- Link between shoulder (J2) and elbow (J3) of a robot arm that carries 10 kg.
- J2's reducer output: spigot 158 mm, nine M10 threads on a 132 circle, three on 88.
- J3's output lies 765 mm along, parallel, in the same plane and on the same side: spigot 112, nine M8 on a 92 circle. The other side is free.
- The reducers' housings, 186 across at J2 and 133 at J3, end 8 mm short of that plane. Each output has a dowel hole on the arm's line: 10 across, 68 from J2 and away from J3; 6 across, 48 from J3 and toward J2. Old grease leaves through both outputs' faces.
- Peak torque 2.5 kN m at J2 and 1.03 kN m at J3. The load hangs 70 mm to the reducers' side of that plane.
- J2 swings 100° back and 155° forward from upright. A fixed stop, 38 across, stands 132 from J2, 27.5° behind straight down, and reaches 12 mm past the outputs' plane. Behind J2, from 131 mm out, the shoulder's casting slopes past that plane too, by 11 mm.
- Two stop posts for J3, with shanks 24 across and 42 long, stand 100 from J3, 28.5° either side of the line to J2. Each takes 14 kN.
- A 36 mm harness runs along the arm on two brackets, each with four M5 screws 30 x 40 apart, and earths it at an M8 point.
- 400 a year.

The load hangs beside the link and twists it, so I make it a box, closed between its ends but for two 48 mm holes: up to 105 mm deep, about 150 high at the waist, with 10 mm walls. Its weight sits only some 350 mm from J2, where iron costs little torque. Ductile iron is also stiff and holds the stop posts.

The arm is sand-cast round a core that rests in a window at each end. Through the same windows a driver reaches the reducer screws, whose heads sit on 20 mm of metal. Both spigot seats are cut in one set-up, which keeps the two axes parallel.

Two lugs, 35.5° either side of the arm's line, meet the shoulder stop at the ends of its swing. The J3 posts stand in bored sockets, whose 40 mm bosses run into the side walls. Two pads on the outer face take the harness brackets.

CAD program (build123d, mm):

```python
"""Upper arm. J2 turns about the Y axis and J3 lies along +X; both outputs seat at y = -70, with the reducers toward +Y."""

from collections import namedtuple
from functools import cache
from math import asin, atan2, cos, pi, radians, sin, tan
from build123d import *

ARM_LENGTH = 765
DRAFT, STOCK, BLEND, LEAD = 1.5, 3, 3, 0.8  # draft of castings, their machining stock, their inside radii, lead-in of seats
PITCH = {3: 0.5, 4: 0.7, 5: 0.8, 6: 1, 8: 1.25, 10: 1.5, 16: 2}
CLEAR = {3: 3.4, 4: 4.5, 5: 5.5, 6: 6.6, 8: 9, 10: 11, 16: 18}
HEAD = {3: 5.5, 4: 7, 5: 8.5, 6: 10, 8: 13, 10: 16, 16: 24}  # ISO 4762
POINT, JIG_POINT = 140, 118  # carbide drills, and the twist drills of the jigs
PLUG_M, PLUG_PITCH, PLUG_LENGTH = 10, 1, 8  # grease plugs, DIN 906
TOOLING_D, TOOLING_PCD = 8.5, 36  # holes by which the iron castings are screwed to the mill's plate; tapped and plugged afterwards
GALLERY_D, GALLERY_DEPTH = 56, 7  # grease gallery under each cycloidal reducer's carrier
ZERO_D, ZERO_DEPTH = 4, 6  # a pair of holes across each joint takes a two-pin gauge when the axis stands at zero
Cycloid = namedtuple("Cycloid", "flange flange_t body back front out carrier pcd count screw out_pcd in_pcd out_screw motor room hub seal pinion thread dowel dowel_l")
LARGE_REDUCER = Cycloid(221, 20, 186, 24, 40, 48, 158, 204, 16, 10, 132, 88, 10, 102, 170, 40, 62, 20, 18, 10, 24)  # J1, J2
ELBOW_REDUCER = Cycloid(159, 16, 133, 20, 32, 40, 112, 146, 16, 6, 92, 0, 8, 80, 122, 30, 47, 16, 16, 6, 16)
CLUSTER = 21  # degrees between the carrier's screws, in three clusters
BOND_BOSS = 3
STOP_D = 24
STOP_SOCKET = 42
STOP_THREAD = 12
RING_RIGHT = -22
ARM_PLAN = [(0, 104), (340, 77), (620, 74), (ARM_LENGTH, 82)]  # x, half height
ARM_DEPTH = [(-125, -104), (130, -190), (340, -190), (625, -174), (865, -104)]  # x, y of the outer face
ARM_INNER, ARM_PARTING, ARM_WALL, ARM_RIM, ARM_FLOOR = -85, -97, 10, -56, -91
ARM_WINDOWS, ARM_HOLES, ARM_HOLE_D = (124, 632), (242, 572), 48
ARM_PADS = ((154, -193), (602, -181))  # x, y of the harness brackets
ARM_OVALS, ARM_SPARE, ARM_SPARE_PITCH = ((205, -193), (551, -183)), (566, 40), 32
J2_LUGS, J2_LUG_R, J2_LUG_W, ARM_MARK, ARM_MARK_X = (35.5, -35.5), 126, 36, (22, 30), 123  # degrees from the arm; the lugs' ends slope to pass the shoulder's casting; the block between them
J3_STOP_R, J3_STOP_AT, J3_STOP_BOSS = 100, 28.5, 40
J3_BOSS_H, J3_BOSS_WEB = 41, 22  # inside the arm each post's boss runs into the side wall
ARM_BOND_AT = (82, -36)  # earth point in the shoulder's window
BRACKET_W = 56
BRACKET_L = 50
BRACKET_SCREWS = (30, 40)


def polar(r, angle):
    return r * cos(radians(angle)), r * sin(radians(angle))


def ring(pcd, count, start=0):
    return [polar(pcd / 2, start + 360 * k / count) for k in range(count)]


def grid(dx, dy, x=0, y=0):
    return [(x + i * dx / 2, y + j * dy / 2) for i, j in ((1, 1), (-1, 1), (-1, -1), (1, -1))]


def corners(*points):
    """The rounds of a polygon that runs counter-clockwise through corners (x, y, radius)."""
    rounds = []
    for before, (x, y, r), after in zip(points[-1:] + points[:-1], points, points[1:] + points[:1]):
        a, b = (Vector(p[0] - x, p[1] - y).normalized() for p in (before, after))
        centre = Vector(x, y) + (a + b) * (r / abs(b.cross(a).Z))
        rounds.append((centre.X, centre.Y, r if b.cross(a).Z > 0 else -r))
    return rounds


def oblong(dx, dy, r, x=0, y=0):
    return [(u, v, r) for u, v in grid(dx - 2 * r, dy - 2 * r, x, y)]


def disc(d, x=0, y=0):
    return [(x, y, d / 2)]


def outline(rounds, grow=0):
    """The wire that a belt would take counter-clockwise over rounds (x, y, radius; negative is hollow)."""
    rounds = [(Vector(x, y), r + grow) for x, y, r in rounds]
    if len(rounds) == 1:
        return Wire.make_circle(rounds[0][1], Plane(rounds[0][0]))
    ways = [atan2((d := b - a).Y, d.X) + asin((ra - rb) / d.length) for (a, ra), (b, rb) in zip(rounds, rounds[1:] + rounds[:1])]
    edges = []
    for k, (centre, r) in enumerate(rounds):
        on = lambda way, centre=centre, r=r: centre + Vector(sin(way), -cos(way)) * r
        turn = (ways[k] - ways[k - 1]) % (2 * pi) - (2 * pi if r < 0 else 0)
        if r:
            edges.append(Edge.make_three_point_arc(on(ways[k - 1]), on(ways[k - 1] + turn / 2), on(ways[k])))
        edges.append(Edge.make_line(on(ways[k]), on(ways[k], *rounds[(k + 1) % len(rounds)])))
    return Wire(edges)


def prism(plane, rounds, height, draft=0, edge=0, grow=0):
    """An outline raised from a plane (or sunk), leaning in by the draft, its far edge rounded."""
    far = plane.offset(height)
    if draft:
        solid = Solid.make_loft([plane * outline(rounds, grow), far * outline(rounds, grow - abs(height) * tan(radians(draft)))], ruled=True)
    else:
        solid = Solid.extrude(plane * Face(outline(rounds, grow)), plane.z_dir * height)
    return solid.fillet(edge, [e for e in solid.edges() if abs(far.to_local_coords(e @ 0.5).Z) < 1e-4]) if edge else solid


def revolved(profile, plane=Plane.XY, arc=360):
    """A profile of (radius, height) turned about the plane's normal."""
    section = Face(Wire.make_polygon([(r, 0, z) for r, z in profile]))
    return plane.location * Solid.revolve(section, arc, Axis.Z)


def facing(way, x=0, y=0, z=0):
    """A plane through a point that looks along a link's axis."""
    normal = {"+X": (1, 0, 0), "-X": (-1, 0, 0), "+Y": (0, 1, 0), "-Y": (0, -1, 0), "+Z": (0, 0, 1), "-Z": (0, 0, -1)}[way]
    return Plane((x, y, z), x_dir=(0, 1, 0) if "X" in way else (1, 0, 0), z_dir=normal)


def moved(plane, x=0, y=0, z=0, turn=0):
    return Plane(plane.location * Pos(x, y, z) * Rot(0, 0, turn))


def cut_at(plane, spots, tool):
    add([plane.location * Pos(*spot) * tool for spot in spots], mode=Mode.SUBTRACT)


def point(d, depth, angle=POINT):
    return [(d / 2, -depth), (0, -depth - d / 2 / tan(radians(angle / 2)))]


def faced(plane, rounds, stock=2 * STOCK, island=0):
    """All that stands over the plane within the outline, but for a round spigot."""
    tool = prism(plane, rounds, stock)
    add(tool - prism(plane, disc(island), stock) if island else tool, mode=Mode.SUBTRACT)


def bored(plane, d, depth, lead=LEAD):
    """A round seat, H7 where it has a lead-in."""
    cut_at(plane, [(0, 0)], revolved([(0, 0), (d / 2 + lead, 0), *([(d / 2, -lead)] if lead else []), (d / 2, -depth), (0, -depth)]))


def drilled(plane, spots, d, depth):
    cut_at(plane, spots, revolved([(0, 1), (d / 2, 1), *point(d, depth)]))


def sunk(plane, spots, d, above):
    """Flat seats for screw heads, on the plane."""
    cut_at(plane, spots, revolved([(0, above), (d / 2, above), (d / 2, 0), (0, 0)]))


def pin_hole(plane, spots, d, depth):
    """Drilled in a jig, and reamed to its floor."""
    cut_at(plane, spots, revolved([(0, 1), (d / 2, 1), (d / 2, -depth), *point(d - 0.2, depth, JIG_POINT)]))


def tapped(plane, spots, m, depth, pitch=None, drill=None, angle=POINT):
    pitch = pitch or PITCH[m]
    core = round(m - pitch + 0.01, 1)
    cut_at(plane, spots, revolved([(0, 1), (m / 2, 1), (m / 2, -depth), (core / 2, -depth), *point(core, drill or depth + 2 * pitch, angle)]))


def grease_port(plane, depth, spots=((0, 0),)):
    tapped(plane, spots, PLUG_M, PLUG_LENGTH + 6, PLUG_PITCH, depth, JIG_POINT)


def zero_hole(plane):
    pin_hole(plane, [(0, 0)], ZERO_D, ZERO_DEPTH)


def stop_socket(plane):
    """The socket takes the post's load; the screw only keeps it in."""
    bored(plane, STOP_D, STOP_SOCKET, 0.5)
    tapped(plane.offset(-STOP_SOCKET), [(0, 0)], 6, STOP_THREAD)


def carrier_spots(unit):
    spots = [polar(unit.out_pcd / 2, 120 * k + CLUSTER * i) for k in range(3) for i in (-1, 0, 1)]
    return spots + (ring(unit.in_pcd, 3) if unit.in_pcd else [])


def crank_spots(unit):
    return ring(0.58 * unit.carrier, 3, 60)


def carrier_dowel(unit):
    return [(-round(0.43 * unit.carrier), 0)]


def gallery(face, unit):
    """The cast recess that joins the carrier's middle and its three cranks to the grease outlets."""
    lobe = round(0.07 * unit.carrier)
    return [prism(face.offset(STOCK), shape, -GALLERY_DEPTH - STOCK, 10) for shape in (disc(GALLERY_D), *[[(x / 2, y / 2, lobe), (x, y, lobe)] for x, y in crank_spots(unit)])]


TOOLING_SPOTS = ring(TOOLING_PCD, 4, 45)
ARM_FACE = RING_RIGHT - LARGE_REDUCER.out  # both carriers seat on this plane
ARM_HUBS = [(facing("+Y", 0, ARM_FACE), LARGE_REDUCER), (facing("+Y", ARM_LENGTH, ARM_FACE), ELBOW_REDUCER)]
ARM_BRACKETS = [moved(facing("-Y", *ARM_PADS[0]), turn=180), facing("-Y", *ARM_PADS[1])]
J3_STOPS = [moved(ARM_HUBS[1][0], *polar(J3_STOP_R, 180 + side * J3_STOP_AT), turn=180 + side * J3_STOP_AT) for side in (1, -1)]
ARM_OUTLETS, ARM_BOND = [facing("-Y", x, ARM_FLOOR - 1) for x in (0, ARM_LENGTH)], moved(facing("-Y", ARM_BOND_AT[0], ARM_FLOOR - 1 - BOND_BOSS, ARM_BOND_AT[1]), turn=75)
WAIST_R = 600
ARM_OUTLINE = [(0, 0, ARM_PLAN[0][1]), *[(x, -half - WAIST_R, -WAIST_R) for x, half in ARM_PLAN[1:3]], (ARM_LENGTH, 0, ARM_PLAN[3][1]), *[(x, half + WAIST_R, -WAIST_R) for x, half in ARM_PLAN[2:0:-1]]]


def arm_beam(inset, edge):
    """The beam outside its parting, or the room in it."""
    start = ARM_INNER - ARM_WALL if inset else ARM_PARTING
    back = corners((ARM_DEPTH[0][0], 0, 0), (*ARM_DEPTH[0], 0), *[(x, y, 300) for x, y in ARM_DEPTH[1:-1]], (*ARM_DEPTH[-1], 0), (ARM_DEPTH[-1][0], 0, 0))
    with BuildPart() as beam:
        add(prism(facing("-Y", y=start), ARM_OUTLINE, 110, DRAFT, grow=-inset))
        add(prism(facing("+Z", y=inset, z=-150), back, 300), mode=Mode.INTERSECT)
        fillet([e for e in beam.edges() if max((e @ 0).Y, (e @ 1).Y) < start - 1e-3 and abs((e @ 0.5).Z) > 1], edge)
    return beam.part


ARM_WINDOW_OUTLINES = [[(0, 0, ARM_PLAN[0][1] - 15), (ARM_WINDOWS[0] - 30, -40, 30), (ARM_WINDOWS[0] - 30, 40, 30)],
                       [(ARM_LENGTH, 0, ARM_PLAN[3][1] - 15), (ARM_WINDOWS[1] + 28, 24, 28), (ARM_WINDOWS[1] + 28, -24, 28)]]


@cache
def upper_arm_casting():
    inner = facing("+Y", y=ARM_INNER - 4)
    boss = [*disc(J3_STOP_BOSS), (J3_STOP_BOSS / 2 - 2, J3_BOSS_WEB, 2), (2 - J3_STOP_BOSS / 2, J3_BOSS_WEB, 2)]
    with BuildPart() as arm:
        add(arm_beam(0, 11))
        add(prism(facing("-Y", y=ARM_PARTING), ARM_OUTLINE, ARM_PARTING - ARM_INNER, DRAFT, 5))
        for (face, unit), (x, half) in zip(ARM_HUBS, ARM_PLAN[::3]):
            add(prism(moved(inner, x, z=-4), disc(2 * half - 2), ARM_RIM + STOCK - ARM_INNER + 8, DRAFT))
            fillet(arm.edges(Select.NEW), BLEND)
            add(prism(face.offset(ARM_RIM + STOCK - ARM_FACE), disc(unit.carrier - 6), ARM_FACE - ARM_RIM, 5), mode=Mode.SUBTRACT)
            add(gallery(face, unit), mode=Mode.SUBTRACT)
        for angle in J2_LUGS:
            root, height = moved(facing("+Y", y=ARM_PARTING), turn=angle), ARM_FACE - ARM_PARTING
            add(prism(root, oblong(44, J2_LUG_W, 4, J2_LUG_R - 8), height, DRAFT, 2).split(Plane(root.location * Pos(J2_LUG_R, 0, height) * Rot(0, 45, 0)), Keep.BOTTOM))
        add(prism(inner, oblong(*ARM_MARK, 3, ARM_MARK_X), 11, 3, 2))
        for stop in J3_STOPS:
            add(prism(stop.offset(ARM_PARTING - ARM_FACE), [(-10, 0, J3_STOP_BOSS / 2), (0, 0, J3_STOP_BOSS / 2)], ARM_FACE + STOCK - ARM_PARTING, 3))
        add(prism(moved(inner, ARM_SPARE[0], -ARM_SPARE[1]), [(-ARM_SPARE_PITCH / 2, 0, 9), (ARM_SPARE_PITCH / 2, 0, 9)], 6, 10))
        for pad in ARM_BRACKETS:
            add(prism(pad.offset(-14), oblong(BRACKET_L + 4, BRACKET_W + 4, 6), 14 + STOCK / 2, 3))
            fillet(arm.edges(Select.NEW), BLEND)
        for x, y in ARM_OVALS:
            add(prism(facing("-Y", x, y + 9), [(0, -17, 11), (0, 17, 11)], 9, 10))
            fillet(arm.edges(Select.NEW), BLEND)
        add([arm_beam(ARM_WALL, 3), *[prism(facing("-Y", y=ARM_FLOOR - 1), shape, 130) for shape in ARM_WINDOW_OUTLINES]], mode=Mode.SUBTRACT)
        for stop, turn in zip(J3_STOPS, (0, 180)):
            add(prism(moved(facing("-Y", stop.origin.X, ARM_FLOOR, stop.origin.Z), turn=turn), boss, J3_BOSS_H, DRAFT))
        add(prism(ARM_BOND.offset(-BOND_BOSS), disc(20), BOND_BOSS + STOCK, 5))
        for x in ARM_HOLES:
            add(prism(facing("+Y", x, ARM_INNER - ARM_WALL - 2), disc(ARM_HOLE_D - 1), ARM_WALL + 8, -3), mode=Mode.SUBTRACT)
    return arm.part


@cache
def make_upper_arm():
    with BuildPart() as arm:
        add(upper_arm_casting())
        for (face, unit), (x, half) in zip(ARM_HUBS, ARM_PLAN[::3]):
            rim = face.offset(ARM_RIM - ARM_FACE)
            drilled(face.offset(-GALLERY_DEPTH), TOOLING_SPOTS, TOOLING_D, ARM_FACE - ARM_FLOOR)
            faced(rim, disc(2 * half + 6))
            bored(rim, unit.body + 2, ARM_RIM - ARM_FACE - 5, 0)
            bored(face.offset(5), unit.carrier, 5)
            drilled(face, carrier_spots(unit), CLEAR[unit.out_screw], ARM_FACE - ARM_FLOOR + 2)
            sunk(facing("-Y", x, ARM_FLOOR + 1), carrier_spots(unit), HEAD[unit.out_screw] + 2, 5)
            pin_hole(face, carrier_dowel(unit), unit.dowel, unit.dowel_l / 2 + 1)
        for outlet in ARM_OUTLETS:
            grease_port(outlet, ARM_FACE - ARM_FLOOR - GALLERY_DEPTH + 3, TOOLING_SPOTS)
        for stop in J3_STOPS:
            faced(stop, disc(J3_STOP_BOSS - 2))
            stop_socket(stop)
        zero_hole(facing("-Z", 0, ARM_FACE, 1.6 - ARM_PLAN[0][1]))
        zero_hole(facing("+Z", ARM_LENGTH, ARM_FACE, ARM_PLAN[3][1] - 1.6))
        sunk(ARM_BOND, [(0, 0)], 22, STOCK + 1)
        tapped(ARM_BOND, [(0, 0)], 8, 15.5)
        tapped(facing("+Y", ARM_SPARE[0], ARM_INNER + 2, ARM_SPARE[1]), [(-ARM_SPARE_PITCH / 2, 0), (ARM_SPARE_PITCH / 2, 0)], 6, 7)
        for pad in ARM_BRACKETS:
            faced(pad, oblong(BRACKET_L + 14, BRACKET_W + 14, 10))
            tapped(pad, grid(*BRACKET_SCREWS), 5, 8.5)
        for x, y in ARM_OVALS:
            tapped(facing("-Y", x, y), [(0, -17), (0, 0), (0, 17)], 6, 7)
    return arm.part


result = make_upper_arm()
```
